An RF matching unit hangs on the moving platen of an etch module. Its floor carries about 5 kg of capacitors and motors, takes the RF return current, and ties the box's four walls together. Datum is the floor's centre, x across and y along. The 2 mm walls measure 140 × 305 mm outside. Each long wall has two M4 screws at y = ±76.25 mm, each end wall two at x = ±35 mm, all 5 mm above the lower edge. On top stand four M5 posts at x = ±48, y = ±100 mm, an insulating base on M5 screws at x = ±25, y = 0, and an earth strap on an M5 screw at x = 57, y = -65 mm. A cover switch takes two M4 screws at x = -44, y = 113 and 141 mm. The unit rises 90 mm at 40 mm/s; 30 a year.

Eight wall screws enter the floor edgewise, and that sets its thickness. In 10 mm plate an M4 thread on the mid-plane keeps 3 mm of metal above and below it. A folded 2 mm floor would need lips and nuts in a box that is already crowded. For 5 kg moved gently, 10 mm is far stiffer than it has to be.

I laser the outline from 6061 plate at 136 × 301 mm, so the walls close on it face to face. That contact, with the strap screwed straight to the plate, gives the RF current its way back, so the plate is left without paint or anodising, and the anodised walls are masked where they meet it.

All holes for the parts on top are tapped right through. Ten millimetres give M5 two diameters of thread, and no nuts hang below. Edge threads are 10 mm deep in the plate, which is 12 mm from the wall's outer face, and are drilled after the laser has done the outline.

The model, in CadQuery:

```python
"""Lower match floor."""

import cadquery as cq

SIDES = (-1, 1)
PITCH = {3: 0.5, 4: 0.7, 5: 0.8, 6: 1, 8: 1.25, 10: 1.5, 12: 1.75, 16: 2}
CORE = {3: 2.5, 4: 3.3, 5: 4.2, 6: 5, 8: 6.8, 10: 8.5, 12: 10.2, 16: 14}  # tap drills
SHEET = 2
CASE_FLOOR = 10
LOWER_CASE = (140, 305, 618.5, 5)
TUNER_PITCH = 130
TUNER_POSTS = (96, 200)
TUNER_SCREWS = [(-25, 0), (25, 0)]
SHUNT_SCREW = 57
INTERLOCK_PITCH = 28
INTERLOCK_REACH = 24
INTERLOCKS_Y = (65, 127, 25)  # of the module's cover switches; the second stands on this floor


def tap(body, plane, points, m, depth, way):
    """Blind tapped holes: the core is drilled three pitches deeper than the thread."""
    for d, length in ((m, depth), (CORE[m], depth + 3 * PITCH[m])):
        body = body.cut(plane.pushPoints(points).circle(d / 2).extrude(way * length))
    return body


def case_floor(case):
    w, l = case[:2]
    floor = cq.Workplane("XY").box(w - 2 * SHEET, l - 2 * SHEET, CASE_FLOOR, centered=(True, True, False))
    for s in SIDES:
        side = cq.Workplane("YZ", origin=(s * w / 2, 0, 0))
        floor = tap(floor, side, [(i * l / 4, CASE_FLOOR / 2) for i in SIDES], 4, 12, -s)
        end = cq.Workplane("XZ", origin=(0, s * l / 2, 0))
        floor = tap(floor, end, [(i * w / 4, CASE_FLOOR / 2) for i in SIDES], 4, 12, s)
    return floor


def interlock_screws():
    x = SHEET + INTERLOCK_REACH - LOWER_CASE[0] / 2
    return [(x, INTERLOCKS_Y[1] + s * INTERLOCK_PITCH / 2) for s in SIDES]


result = (
    case_floor(LOWER_CASE)
    .pushPoints([*TUNER_SCREWS, (SHUNT_SCREW, -TUNER_PITCH / 2)])
    .circle(5 / 2)
    .cutBlind(CASE_FLOOR)
    .rarray(*TUNER_POSTS, 2, 2)
    .circle(5 / 2)
    .cutBlind(CASE_FLOOR)
    .pushPoints(interlock_screws())
    .circle(4 / 2)
    .cutBlind(CASE_FLOOR)
)
```
